This side plate carries half the wearer's weight from a prosthetic knee's shaft to the shin's base; 600 a year, in rain and sweat. From the knee axis (y back, z up, mm), a bush 17 across presses down with up to 4.6 kN, about half of which a separate column at y = 19.8 takes. The bases' side faces lie 20 from the midplane. The upper base has M4 screws at (3, −18.5) and (3, −31.5) and 4 mm dowels at (3, −25) and (20, −49.3). The lower has M4 screws at (−5, −128) and (4.5, −128), a 6 mm dowel at (−16, −128) and a 5 mm one at (17, −128); its ledge, at z = −133.5, lies under the plate. Battery cases fill everything behind y = −10.6 from z = −122.5 to −55. A circuit board lies 29 from the midplane on M2 screws at (±14.5, 14.5), (−17.5, −16) and (11, −26). Covers need M2.5 threads at (−19, 22), (−26, −17), (3, −39) and (25.5, −128). A 6 mm cable passage is needed at (1.5, −48.7), and a 1.8 mm lead crosses at (9.6, −125). The thigh's dome, 49 wide and 53 deep, swings round the plate's head from straight to 120° bent back, its underside 35 from the axis.

The battery leaves only a strip in front, so the plate becomes a head and a foot joined by a neck, 15.3 × 6 mm at its narrowest. If the neck took the whole 4.6 kN, 18.5 mm off its middle, it would see about 410 MPa. With the column taking half, the load is mostly compression: 2.3 kN / 92 mm² = 25 MPa. That suits 7075-T6, milled from plate and anodised against sweat.

Round the knee the plate thickens from 6 to 8 mm, which gives the bush a longer seat. Four posts rise another millimetre, so the board touches nothing else. At each base one dowel sits in a round hole and the other in a slot, so small errors in spacing don't force the joint. The neck's inner corners are rounded at 2.6 mm, as the stress turns there. A notch in the foot passes the thin lead.

The part in CadQuery (millimetres):

```python
"""Right frame, on the -x side of the midplane. The knee axis lies at z = 216 here, so heights are 216 more than in the brief."""

import math
import cadquery as cq

KNEE_Z = 216
BACK_TOP = 170.5
SHELL_SCREWS, BUTTON_SCREW = [(-19, 238), (-26, 199), (-16, 62.5)], (3, 177)
CALF_SCREW = (25.5, 88)
GUARD_THICK = 2
KNEE_BUSH = (15, 17, 9, 23)
BOND = 0.02
SIDE_IN, SIDE_OUT, PLATFORM_X, BOARD_X = 20, 26, 28, 29
CHEEK, SKIRT_Z, THROAT, NECK_Y, NECK_LOW, FOOT_Y, FRAME_R = ((-1.5, 217.5), 31), 162.4, (20.5, 181), (-30.5, -10.8), 115, (-23.5, 28.3), 5.2
FOOT_TOP, SPUR_BACK, NECK_ROOT_R = 92.2, 24.2, 2.6
NECK_TOP, BROW = 205, (CHEEK[0][0] + CHEEK[1] * math.cos(math.radians(132)), CHEEK[0][1] + CHEEK[1] * math.sin(math.radians(132)))
PLATFORM_R, PLATFORM, POST_D, CABLE_NOTCH = 18, ((-17, 13), 173), 5.5, (9.6, 4)
BOARD_POSTS = [(-14.5, 230.5), (14.5, 230.5), (-17.5, 200), (11, 190)]
LINK_WAY = 6
LINK_WAY_AT = (1.5, 167.3)
TOWER_SCREWS, TOWER_WELL, TOWER_DOWEL, HEEL_DOWEL = [(3, 184.5), (3, 197.5)], (8.2, 2.4), (4, 3, 191), (4, 20, 166.7)  # a dowel: d, y, z
LEDGE_Z = 82.5
BASE_SCREWS, FRONT_DOWEL, REAR_DOWEL = [(-5, 88), (4.5, 88)], (6, -16, 88), (5, 17, 88)
FOOT_PLAY, SLOT_PLAY = 0.3, 1  # each base is placed by one dowel in a hole and one in a slot; the frame's foot touches nothing else
ENCODER_Z = 89.3
LEAD_IN = 0.3

CLEARANCE = {2: 2.2, 2.5: 2.7, 3: 3.4, 4: 4.5, 5: 5.5, 6: 6.6}


def side_plane(x):
    """A workplane x out from the midplane, with y and z as its axes; outward is negative."""
    return cq.Workplane("YZ", origin=(-x, 0, 0))


def band(plane, *circles):
    """The outline stretched round circles (x, y, radius), given anticlockwise."""
    runs = []
    for (x0, y0, r0), (x1, y1, r1) in zip(circles, [*circles[1:], circles[0]]):
        a = math.atan2(y1 - y0, x1 - x0) - math.acos((r0 - r1) / math.hypot(x1 - x0, y1 - y0))
        runs.append(((x0 + r0 * math.cos(a), y0 + r0 * math.sin(a)), (x1 + r1 * math.cos(a), y1 + r1 * math.sin(a))))
    outline = plane.moveTo(*runs[0][0])
    for (_, b), (c, _) in zip(runs, [*runs[1:], runs[0]]):
        outline = outline.lineTo(*b).tangentArcPoint(c, relative=False)
    return outline.close()


def edges_at(body, x, *points):
    """The body's edges centred nearest to these points (y, z), x out from the midplane."""
    return body.newObject([body.edges(cq.selectors.NearestToPointSelector((-x, y, z))).val() for y, z in points])


def holes(d, *spots):
    """Cutters for round holes right through the side."""
    return side_plane(SIDE_IN).pushPoints(spots).circle(d / 2).extrude(SIDE_IN - BOARD_X)


(cheek_y, cheek_z), cheek_r = CHEEK
hollow = (THROAT[0], cheek_z - math.sqrt(cheek_r**2 - (THROAT[0] - cheek_y) ** 2))
foot_low, neck_roots = LEDGE_Z + FOOT_PLAY, [(NECK_Y[1], FOOT_TOP), (NECK_Y[1], SKIRT_Z)]

side = (
    side_plane(SIDE_IN)
    .moveTo(*hollow)
    .threePointArc((cheek_y, cheek_z + cheek_r), BROW)
    .polyline(
        [(NECK_Y[0], NECK_TOP), (NECK_Y[0], NECK_LOW), (FOOT_Y[0], foot_low), (FOOT_Y[1], foot_low), (FOOT_Y[1], FOOT_TOP), *neck_roots,
         (SPUR_BACK, SKIRT_Z), (SPUR_BACK, BACK_TOP + GUARD_THICK), THROAT],
        includeCurrent=True,
    )
    .close()
    .extrude(SIDE_IN - SIDE_OUT)
)
middle = (SIDE_IN + SIDE_OUT) / 2
side = edges_at(side, middle, *neck_roots).fillet(NECK_ROOT_R)
side = edges_at(side, middle, THROAT, BROW).fillet(FRAME_R)
side = edges_at(side, middle, hollow, (NECK_Y[0], NECK_TOP), (NECK_Y[0], NECK_LOW)).fillet(12)

# for the thin lead, and to drain the pocket in the lower base that it comes from
side = side.cut(
    side_plane(SIDE_IN).center(CABLE_NOTCH[0], FOOT_TOP).slot2D(2 * (FOOT_TOP - ENCODER_Z), CABLE_NOTCH[1], 90).extrude(SIDE_IN - SIDE_OUT)
)

# thicker, to hold the bush
(front, back), low = PLATFORM
(y0, z0), (y1, z1), (y2, z2), _ = BOARD_POSTS
platform = band(
    side_plane(SIDE_OUT),
    (front + 3, low + 3, 3), (back - 3, low + 3, 3), (0, KNEE_Z, PLATFORM_R + 1), (y1, z1, 3.2),
    (0, KNEE_Z, PLATFORM_R + 1), (y0, z0, 3.2), (y2, z2, 3.2),
).extrude(SIDE_OUT - PLATFORM_X)
posts = side_plane(SIDE_OUT).pushPoints(BOARD_POSTS).circle(POST_D / 2).extrude(SIDE_OUT - BOARD_X)
side = side.union(platform).union(posts)

for (d, y, z), turn in ((REAR_DOWEL, 0), (TOWER_DOWEL, 90)):
    side = side.cut(side_plane(SIDE_IN).center(y, z).slot2D(SLOT_PLAY + d + BOND, d + BOND, turn).extrude(SIDE_IN - BOARD_X))

(well_y, well_low), (_, well_high) = TOWER_SCREWS
side = side.cut(
    side_plane(PLATFORM_X)
    .center(well_y, (well_low + well_high) / 2)
    .slot2D(well_high - well_low + TOWER_WELL[0], TOWER_WELL[0], 90)
    .extrude(TOWER_WELL[1])
)

side = (
    side.cut(holes(KNEE_BUSH[1], (0, KNEE_Z)))
    .cut(holes(CLEARANCE[4], *TOWER_SCREWS, *BASE_SCREWS))
    .cut(holes(LINK_WAY, LINK_WAY_AT))
    .cut(holes(2.5, *SHELL_SCREWS[:2], CALF_SCREW, BUTTON_SCREW))
    .cut(holes(2, *BOARD_POSTS))
)
for d, y, z in (FRONT_DOWEL, HEEL_DOWEL):
    side = side.cut(holes(d + BOND, (y, z)))

side = edges_at(side, SIDE_IN, (0, KNEE_Z)).chamfer(LEAD_IN)
side = edges_at(side, SIDE_IN, FRONT_DOWEL[1:], HEEL_DOWEL[1:]).chamfer(LEAD_IN - BOND / 2)

result = side
```
